- Job: the upright of a welding robot's pedestal. It holds the robot's mounting plate at a fixed height above the floor plate.
- Datum: top face of the floor plate, which is 580 mm square and 20 mm thick.
- Upper neighbour: a steel cap, 200 mm square and 24 mm thick, with its underside at 478 mm, centred over the floor plate.
- The cap has M10 threads right through it, up to 65 mm from the centre in both directions. They must stay clear.
- Load: about 185 kg from above, 2 kN·m of bending at the foot in an emergency stop, and 920 N·m of twist.
- It should be stiff: any lean is magnified at the torch, over a metre away.
- Welding shop, with dust and splashes.
- 300 a year.

Bending comes from any side and there is twist as well, so a closed square section suits better than an open beam. I take 180 x 180 x 8 mm tube in S235, sawn to 478 mm. Apart from welding and paint it needs no other work.

Its section modulus is about 288,000 mm³, so 2 kN·m gives 7 MPa across the flats. Strength is no issue; stiffness sets the size. The top leans by at most 2,000,000 × 478 / (205,000 × 25,900,000) = 0.18 mrad in the emergency stop, and far less while welding.

The 180 mm width leaves a 10 mm ledge all round under the 200 mm cap for a fillet weld. The inner faces lie 82 mm from the centre, so they clear the M10 threads at 65 mm. The 8 mm wall takes a full-size fillet at both ends. The tube weighs about 20 kg.

The model, in build123d:

```python
"""Column."""

from build123d import *

STAND_H = 540  # floor to the robot's foot
PLATE_T = 20
COLUMN_W, COLUMN_WALL, COLUMN_R = 180, 8, 16
TOP_T = 18
CAP_T = 24
COLUMN_L = STAND_H - PLATE_T - CAP_T - TOP_T

with BuildPart() as column:
    with BuildSketch():
        RectangleRounded(COLUMN_W, COLUMN_W, COLUMN_R)
        RectangleRounded(COLUMN_W - 2 * COLUMN_WALL, COLUMN_W - 2 * COLUMN_WALL, COLUMN_R - COLUMN_WALL, mode=Mode.SUBTRACT)
    extrude(amount=COLUMN_L)

result = column.part
```
